Fixed foot of a palletizing robot; it carries the waist reducer. Datum: waist axis and mounting face.

- **Below:** flat steel plate with a 380 mm hole in its middle; eight M20 on a 600 mm circle, in pairs 15° apart centred on the diagonals; two 12 mm dowels on 424 mm.
- **Above:** reducer output at 243 mm: face 260 mm across, 100 mm pilot, twelve M16 on 200 mm, one 10 mm dowel between two of them. Around it turns the reducer's case: 300 mm across down to 255 mm, 347 mm across down to 292 mm.
- **Middle:** cables come down a 46 mm way, in a plastic liner 51.4 mm outside that ends at 207 mm, and leave sideways. The tube round the liner has a 64.5 mm collar, which the deck keeps from dropping out.
- **Side:** connection box, 196 × 156 mm, on an upright face 226 mm out, centred 148 mm up; six M5 at ±108 mm.
- **Over that face:** a stop post at 228 mm, foot 100 × 75 mm, two M16; 37 kN sideways in a crash.
- **Also:** an 8 mm pin that sets the waist to zero, 200 mm from the axis, down from the swivel that turns with the reducer's case; a grease plug in the output, 70 mm from the axis, reached from below; a 368 mm cover under the bell, on six M5; a plate over the cable opening, on four M5; four M12 eye bolts, one on each foot; an M5 earth screw on the box face, which stays bare.
- **Load:** 12.5 kN m overturning.
- Dusty hall. 200 a year.

The base needs a stiff hollow body with a side outlet for cables. At 200 a year that is a sand casting, on one core. Just under the deck the bell is 356 mm across with 28 mm walls, so 12.5 kN m gives about 6 MPa. Grey iron is ample.

The bell narrows from 468 mm at the foot to 347 mm at the top. Its 30 mm deck takes the M16 screws from below. A collar rises round the reducer to 289 mm, 3 mm under the turning case, which keeps the gap for dust small.

Four feet reach out to 328 mm. Each is 136 mm wide for its pair of M20 screws, 85 mm high under the screws, and cored between the holes to avoid a heavy lump.

The neck carries the box face, with a 176 × 92 mm cable opening. On top, the stop's foot sits between two cast lugs, which take the sideways blow off its screws. One dowel has a round hole and the other a slot, so they never fight.

CAD program (CadQuery, mm):

```python
"""Base."""

import math
import cadquery as cq

DRAFT = 1.5
STOCK = 3  # on machined faces of castings
PRINT = 45  # length of core prints
LEAD_IN = 0.8
PAST_REAMER = 4  # a blind dowel hole is drilled this much deeper
SLOT_PLAY, SLOT_FLOAT = 0.04, 1  # a dowel's slot is this much wider than the pin, and this much longer at each end
MILL_R = 10  # corner of milled flats
PITCH = {5: 0.8}
TAP_DRILL = {5: 4.2}
CLEAR = {16: 17.5, 20: 22}
CENTRE = [(0, 0)]


def polar(r, angle):
    return r * math.cos(math.radians(angle)), r * math.sin(math.radians(angle))


def circle_of(count, d, start=0):
    return [polar(d / 2, start + 360 * k / count) for k in range(count)]


def corners(x, y):
    return [(x, y), (-x, y), (-x, -y), (x, -y)]


def top(x, y, z):
    """A face that looks up. Like the two that follow, its z points out of the metal."""
    return cq.Plane((x, y, z), (1, 0, 0), (0, 0, 1))


def under(x, y, z):
    return cq.Plane((x, y, z), (1, 0, 0), (0, 0, -1))


def right(x, y, z):
    return cq.Plane((x, y, z), (1, 0, 0), (0, 1, 0))


def sink(on, points, d, depth, above=0):
    return cq.Workplane(on).workplane(offset=above).pushPoints(points).circle(d / 2).extrude(-(depth + above))


def flat(on, w, h, high=2 * STOCK, r=MILL_R):
    """A milled flat, step or slot, cut down from `high` above it."""
    return cq.Workplane(on).placeSketch(cq.Sketch().rect(w, h).vertices().fillet(r)).extrude(high)


def doweled(on, points, d, depth):
    """A blind H7 hole."""
    return sink(on, points, d, depth).union(sink(on, points, d - 0.2, depth + PAST_REAMER))


def slotted(on, at, d, depth):
    """A slot for a dowel of d. It points at the face's middle, so the pilot there, or the dowel opposite, alone centres and this one only clocks."""
    width = d + SLOT_PLAY
    angle = math.degrees(math.atan2(at[1], at[0]))
    return cq.Workplane(on).pushPoints([at]).slot2D(2 * SLOT_FLOAT + width, width, angle).extrude(-depth)


def tapped(on, points, m, depth):
    """A blind metric thread, drilled three pitches deeper."""
    return sink(on, points, m, depth).union(sink(on, points, TAP_DRILL[m], depth + 3 * PITCH[m]))


def spun(*points):
    """The solid of a half section (r, z) about Z; a third figure is that corner's radius."""
    outline = [point[:2] for point in points]
    half = cq.Sketch().polygon([*outline, outline[0]])
    for r, z, radius in [point for point in points if len(point) == 3]:
        half = half.reset().vertices(cq.selectors.NearestToPointSelector((r, z, 0))).fillet(radius)
    return cq.Workplane("XZ").placeSketch(half.reset()).revolve()


def pad(on, x0, x1, y0, y1, up, r=6):
    """A rounded block on a parting plane, drawn out with draft."""
    outline = cq.Sketch().rect(x1 - x0, y1 - y0).vertices().fillet(r)
    return cq.Workplane(on).center((x0 + x1) / 2, (y0 + y1) / 2).placeSketch(outline).extrude(up, taper=DRAFT)


def rounded(part, r):
    """With the edges of the top face rounded."""
    return part.faces(">Z").edges().fillet(r)


# hollow cycloidal reducer 347
GEAR_FACE = 83  # z of the output face
GEAR_PILOT = 100
GEAR_SCREWS = (12, 200)  # count, circle
GEAR_DOWEL = (10, 24)  # diameter and length of the pin that clocks a link on the output, between two screws
PILOT = 4  # length of the pilots on motors and reducer outputs

J1_CASE_Z = 326  # the swivel's face for the reducer
BASE_DECK = J1_CASE_Z - GEAR_FACE
DECK_UNDER = 213
BELL = [(234, -STOCK), (231, 85, 120), (178, 208, 120), (177, 262), (174, 265), (173.4, 289)]  # r, z and blend of the outside
BELL_WALL, BELL_RIM, RIM_HIGH = 27, 166, 28  # the wall, and the rim inside its foot
COLLAR_R, BASE_BLEND = 155, 10
FOOT_HIGH, FOOT_WIDE, FOOT_OUT = 85, 136, 328
FEET = (45, 135, 225, 315)
FOOT_CIRCLE, FOOT_PAIR = 600, 15
BASE_HOLES = [polar(FOOT_CIRCLE / 2, a + s * FOOT_PAIR / 2) for a in FEET for s in (-1, 1)]
NECK_W, NECK_OUT, NECK_HIGH = 256, 226, 228
NECK_FLANGE = (276, 26)  # width and thickness of the rim at its end
BOX_W = 196
BOX_Z = 148
TAB = 18
BOX_HOLES = [(s * (BOX_W / 2 + TAB / 2 + 1), z) for s in (-1, 1) for z in (-60, 0, 60)]
NECK_WAY = (BOX_W - 20, 92)  # the cables' opening
ENTRY_HOLES = corners(70, NECK_WAY[1] / 2 + 8)  # of the plate that shuts it
POST_HOLES = [(-34, -22), (34, -22)]  # of the J1 stop's foot, from the neck's end
STOP_FOOT_PLAN, KEEPER_W, KEEPER_HIGH = (100, 75), 20, 10  # width and length of that foot; the lugs that it sits between
NECK_TOP = top(0, NECK_OUT, NECK_HIGH)
NECK_END = right(0, NECK_OUT, BOX_Z)
FOOT_POCKET = 54
EYE_HOLES = [polar(FOOT_CIRCLE / 2 - 8, a) for a in FEET]
BASE_EARTH = [(-30, 68)]  # on the bare face
TUBE_OD = 60
ZERO_PIN = 8  # a pin through a pair of reamed holes sets an axis to its zero
J1_ZERO_R, J1_ZERO_AT = 200, 115
J1_ZERO = [polar(J1_ZERO_R, J1_ZERO_AT)]
J1_DRAIN = [polar(70, 30)]  # the plug in the reducer's output, which is reached through the deck
TABLE_DOWELS = circle_of(2, 424)
FLOOR_D, FLOOR_SUNK = 368, 8  # the cover that shuts the bell from below
PARTING = top(0, 0, -STOCK)


def base_body():
    body = spun((0, -STOCK), *BELL, (0, BELL[-1][1]))
    for a in FEET:
        on = PARTING.rotated((0, 0, a))
        body = body.union(rounded(pad(on, 180, FOOT_OUT, -FOOT_WIDE / 2, FOOT_WIDE / 2, FOOT_HIGH + 2 * STOCK, r=26), 5))

        def at_root(edge):
            """Where the foot meets the bell."""
            p = on.toLocalCoords(edge.Center())
            return 205 < p.x < 240 and abs(p.y) < 75 and p.z > STOCK

        body = body.edges().filter(at_root).fillet(BASE_BLEND)
    keeper = STOP_FOOT_PLAN[0] / 2 + KEEPER_W
    return (
        body
        .union(rounded(pad(PARTING, -NECK_W / 2 - 4, NECK_W / 2 + 4, 60, NECK_OUT + 8.5, NECK_HIGH + 1.5 * STOCK, r=10), 3))
        .union(rounded(pad(PARTING, -NECK_FLANGE[0] / 2, NECK_FLANGE[0] / 2, NECK_OUT - NECK_FLANGE[1], NECK_OUT + 7, NECK_HIGH + STOCK - 1, r=10), 3))
        .union(pad(top(0, 0, NECK_HIGH), -keeper, keeper, 160, NECK_OUT + 2, KEEPER_HIGH, r=3))
        .cut(spun((0, BASE_DECK + STOCK), (COLLAR_R - 2, BASE_DECK + STOCK, 4), (COLLAR_R, BELL[-1][1]), (0, BELL[-1][1])))
    )


def base_core():
    """The bell's hollow and the cable way through the neck."""
    core = spun((0, -STOCK), (BELL_RIM, -STOCK), (BELL_RIM, RIM_HIGH), (BELL[0][0] - BELL_WALL, RIM_HIGH, 10),
                (BELL[1][0] - BELL_WALL, BELL[1][1], 90), (BELL[2][0] - BELL_WALL - 1, DECK_UNDER - STOCK, 16), (0, DECK_UNDER - STOCK))
    for a in FEET:  # a pocket in each foot
        core = core.union(pad(PARTING.rotated((0, 0, a)), BELL[0][0] + 2, FOOT_OUT - 18, -20, 20, FOOT_POCKET + STOCK))
    tube = cq.Workplane(top(0, 0, DECK_UNDER - 10)).circle((TUBE_OD - 1) / 2).extrude(BASE_DECK - DECK_UNDER + PRINT, taper=DRAFT)
    way = flat(right(0, NECK_OUT + 20, BOX_Z), *NECK_WAY, high=-130, r=20)
    return core.union(tube).union(way)


base = base_body().cut(base_core())

# from below
bottom, deck_under, floor = under(0, 0, 0), under(0, 0, DECK_UNDER), under(0, 0, FLOOR_SUNK)
through_deck = BASE_DECK - DECK_UNDER + STOCK
base = (
    base
    .cut(flat(bottom, 580, 580, r=25))
    .cut(sink(deck_under, CENTRE, 236, 0, 2 * STOCK))
    .cut(sink(deck_under, circle_of(*GEAR_SCREWS), CLEAR[16], through_deck))
    .cut(sink(bottom, BASE_HOLES, CLEAR[20], FOOT_HIGH + STOCK))
    .cut(sink(floor, CENTRE, FLOOR_D + 4, 0, FLOOR_SUNK))
    .cut(tapped(floor, circle_of(6, FLOOR_D - 16), 5, 10))
    # a hole places the base, and a slot clocks it
    .cut(doweled(bottom, TABLE_DOWELS[:1], 12, 15))
    .cut(slotted(bottom, TABLE_DOWELS[1], 12, 15))
    .cut(sink(deck_under, J1_DRAIN, 25, through_deck))
)

# from above
deck, neck = top(0, 0, BASE_DECK), top(0, 0, NECK_HIGH)
pilot_r, pilot_floor = GEAR_PILOT / 2, BASE_DECK - PILOT - 1
base = (
    base
    .cut(sink(deck, CENTRE, 280, 0, 2 * STOCK))
    # an H7 seat with a lead-in
    .cut(spun((0, pilot_floor), (pilot_r, pilot_floor), (pilot_r, BASE_DECK - LEAD_IN), (pilot_r + LEAD_IN, BASE_DECK), (0, BASE_DECK)))
    .cut(sink(top(0, 0, FOOT_HIGH), BASE_HOLES, 42, 0, 2 * STOCK))
    .cut(flat(top(0, NECK_OUT - 12, NECK_HIGH), STOP_FOOT_PLAN[0] + 0.4, 70, KEEPER_HIGH + 1))
    .cut(sink(NECK_TOP, POST_HOLES, 16, NECK_HIGH - BOX_Z - NECK_WAY[1] / 2))
    .cut(slotted(deck, polar(GEAR_SCREWS[1] / 2, -180 / GEAR_SCREWS[0]), GEAR_DOWEL[0], GEAR_DOWEL[1] / 2 + 1))
    .cut(sink(neck, J1_ZERO, 16, 0, STOCK))
    .cut(doweled(neck, J1_ZERO, ZERO_PIN, 12))
    .cut(sink(top(0, 0, FOOT_HIGH + STOCK), EYE_HOLES, 12, FOOT_HIGH + STOCK - FOOT_POCKET + 1))
)

# from the neck's end
base = (
    base
    .cut(flat(NECK_END, NECK_FLANGE[0] + 6, 200, 9))
    .cut(tapped(NECK_END, BOX_HOLES + ENTRY_HOLES + BASE_EARTH, 5, 12))
)

result = base
```
